Between a servo motor and the belt case of an electric leg sits an adapter that slides to tighten the belt. Datum: motor axis, lower face z 0; +x points away from the leg's barrel.

- Motor above: 130 mm square flange, 110 mm pilot 5 long, four M8 on a 145 mm circle at 45°. The screws reach 11 mm below the flange. Torque is 30 N m at peak.
- Case below, 135 mm wide: four M8 screws come up through slots at (±59, ±22) and reach 8.4 mm above z 0.
- The pulley, 78 mm across, hangs below z 0 on the motor's shaft, which comes down through the middle.
- A sheet hood fits over the sides at y ±67.5, held by M5 screws at x ±30, z 6.
- An M6 screw at z 6 pulls the +x end outward with up to 1.2 kN.

The motor flange must sit at z 12. The barrel's housing begins 100 mm away at −x. Sixty a year.

Thickness is fixed at 12 mm, and the case's screws get only 8.4 mm of thread, about one diameter. That is a sound length in steel, while in aluminium I would want about twice as much, so the plate is milled from C45 flat bar and blackened.

It measures 140 × 135 mm. The width puts its edges exactly at the hood's sides, and the length leaves 7 mm of metal beyond the case screws. The 110 mm bore centres the motor and lets its shaft through. Between that bore and the case screws about 4 mm of steel remains, which is thin but lies between two clamped faces.

The edges hold the small threads: two M5, 10 mm deep, on each side for the hood, and one M6 in the +x end that runs through to the bore. All lie at mid-thickness and are tapped in a jig.

CAD program (CadQuery, mm):

```python
"""Motor plate. Its lower face, z 0 in the brief, lies at z 190 here; x and y are the brief's."""

import math
import cadquery as cq

PITCH = {3: 0.5, 4: 0.7, 5: 0.8, 6: 1, 8: 1.25, 10: 1.5, 12: 1.75, 16: 2}  # ISO 261 coarse
TAP_DRILL = {3: 2.5, 4: 3.3, 5: 4.2, 6: 5, 8: 6.8, 10: 8.5, 12: 10.2, 16: 14}


def sin(degrees):
    return math.sin(math.radians(degrees))


def cos(degrees):
    return math.cos(math.radians(degrees))


def tan(degrees):
    return math.tan(math.radians(degrees))


def polar(radius, angles):
    return [(radius * cos(a), radius * sin(a)) for a in angles]


def corners(x, y):
    return [(x, y), (-x, y), (-x, -y), (x, -y)]


def tapped(d, deep):
    """A blind tapped hole below z = 0, with the tap drill two pitches deeper."""
    core, floor = TAP_DRILL[d] / 2, -deep - 2 * PITCH[d]
    outline = [(0, 0), (d / 2, 0), (d / 2, -deep), (core, -deep), (core, floor), (0, floor - core * tan(20))]
    return cq.Workplane("XZ").polyline(outline).close().revolve(360, (0, 0), (0, 1))


BARREL_D = 135
CASE_TOP = 190
BELT_PITCH = 8
BELT_TEETH = 70
PULLEY_TEETH = 28
MOTOR_X = (BELT_TEETH - PULLEY_TEETH) * BELT_PITCH / 2
MOTOR_Z = 202
MOTOR_PILOT = 110
MOTOR_SCREWS = polar(145 / 2, (45, 135, 225, 315))
PLATE_L = 140
PLATE_SCREWS = corners(59, 22)
PULL_Z = 196
HOOD_SCREWS, HOOD_SCREW_Z = (MOTOR_X - 30, MOTOR_X + 30), 196


plate = (
    cq.Workplane("XY", origin=(0, 0, CASE_TOP))
    .rect(PLATE_L, BARREL_D)
    .extrude(MOTOR_Z - CASE_TOP)
    .edges("|Z")
    .fillet(5)
    .faces(">Z")
    .workplane(origin=(0, 0, MOTOR_Z))
    .hole(MOTOR_PILOT)
    .pushPoints(MOTOR_SCREWS + PLATE_SCREWS)
    .hole(8)
)

for x in HOOD_SCREWS:
    for side in (1, -1):
        screw = tapped(5, 10).rotate((0, 0, 0), (1, 0, 0), -90 * side)
        plate = plate.cut(screw.translate((x - MOTOR_X, side * BARREL_D / 2, HOOD_SCREW_Z)))

pull = cq.Workplane("YZ", origin=(PLATE_L / 2, 0, PULL_Z)).circle(3).extrude(-PLATE_L / 2)
plate = plate.cut(pull)

result = plate
```
